- Holds a microswitch that cuts a clean bench's UV lamp when a glass pane is lifted. The lamp must be off before the pane is 10 mm open, so the switch's height has to be set on each bench.
- Datum: middle of the switch; x toward the pane, y up, on the chamber's right wall. One plate serves the front pane and one the rear.
- Switch: 27.8 x 15.9 x 10.3 mm, with M3 x 14 screws at (-11.1, -5.15) and (11.1, 5.15) mm. Its lever, 4.4 mm wide, reaches the pane through a 10 mm wide slot in the sheet at x = 24 mm, so the lever's middle must stand 7.2 to 12.7 mm off the wall.
- The wall is 1.2 mm sheet. From x = -28 mm toward the pane, a guide lies close behind it and leaves no room for nuts.
- Free room: x -82 to 24, y -18 to 69 mm.
- Worst load: 30 N down on the lever at x = 38 mm.
- 10 to 35 °C, UV-C light, ethanol vapour.
- 800 a year.

The switch has to sit where the wall behind it cannot take a fixing. I therefore use a flat plate, 86 x 46 mm, that reaches back to x = -68 mm. Its two M4 screws are at x = -60 and -40 mm, clear of the guide.

They pass through upright slots with 5 mm of travel. The fitter slides the switch up or down until it lets go soon after the pane leaves its shut position, then tightens. The worst load gives 30 x 98 / 20 = 147 N at the nearer screw, which its clamping must hold.

The plate is 4.76 mm S235, laser-cut, drilled, tapped and zinc plated. The switch takes 10.3 mm of the M3 x 14 screws, so 3.7 mm is left for thread. It all lies within the plate, and these screws stop short of the wall. The thickness also puts the lever's middle 9.9 mm off the wall.

The M3 holes are tapped right through. Turned over, the same plate serves the opposite pane.

The model, in build123d:

```python
"""Switch plate."""

from build123d import *

T_PLATE = 4.76
CLEAR = {3: 3.4, 4: 4.5, 5: 5.5, 6: 6.6}  # clearance holes
SWITCH_HOLES = [(-11.1, -5.15), (11.1, 5.15)]
PLATE_SCREWS, PLATE_SET = [(-60, 24), (-40, 24)], 5  # slots set the switch 1.2 past its click, with 2 of travel to spare


def bores(points, d, depth=2 * T_PLATE, plane=Plane.XY):
    """Round holes to subtract, as deep to either side of a plane."""
    with BuildPart() as holes:
        with BuildSketch(plane):
            with Locations(*points):
                Circle(d / 2)
        extrude(amount=depth, both=True)
    return holes.part


def make_switch_blank():
    """x and y run from the switch's middle; z = 0 is the middle of the plate's thickness."""
    with BuildPart() as plate:
        with BuildSketch():
            with Locations((-68, -11)):
                RectangleRounded(86, 46, 3, align=(Align.MIN, Align.MIN))
            with Locations(*PLATE_SCREWS):
                SlotCenterToCenter(PLATE_SET, CLEAR[4], rotation=90, mode=Mode.SUBTRACT)
        extrude(amount=T_PLATE / 2, both=True)
    return plate.part


with BuildPart() as plate:
    add(make_switch_blank())
    add(bores(SWITCH_HOLES, 3), mode=Mode.SUBTRACT)

result = plate.part
```
